Our walk-in substation is lifted by four round pins that slide out of its base. Please design the guide that holds one pin.

The pin is 69 mm in diameter and painted, with a 109 mm head. It lies level and square to the wall. Taking the wall's outside face as zero, the base's side beam is a tube 80 mm deep with 5 mm walls, which we can bore to suit. Behind it a cross member runs inward, its upright side 40 mm from the pin's axis.

Pushed in, the pin's head rests at zero. Pulled out by hand, it travels 220 mm. A cross pin, 10 mm thick and 80 mm long, must then catch on the guide's inner end.

The worst lift pulls the pin upward with 36 kN, 190 mm outside the wall. It lives outdoors, at -25 to +40 °C. We need 600 a year.

The load hangs 190 mm outside the wall, so the pin tries to lever itself out of the base. A guide 300 mm long holds its inner end with 36,000 x 190 / 300 = 22.8 kN. The 80 mm beam alone would need 36,000 x 190 / 80 = 85.5 kN, on a 5 mm wall.

It is a piece of seamless S355 tube, 80 mm outside and 70 inside, sawn to length and welded in. Nothing needs machining:

- The bore leaves the pin 1 mm, enough for paint on both and for sliding by hand.
- The outside just touches the cross member, 40 mm from the axis. A weld along it takes the inner end's force into the member as well as the beam.
- The inner end is a ring from 70 to 80 mm, which catches the 80 mm cross pin on both sides.
- The outer end is flush with the wall and seats the pin's head.

CAD program (CadQuery, mm):

```python
"""Lifting sleeve."""

import cadquery as cq

LIFT_PIN_D = 69
SLEEVE_D = 80
SLEEVE_L = 300

outside = SLEEVE_D
bore = LIFT_PIN_D + 1
length = SLEEVE_L

result = cq.Workplane("XY").circle(outside / 2).circle(bore / 2).extrude(length)
```
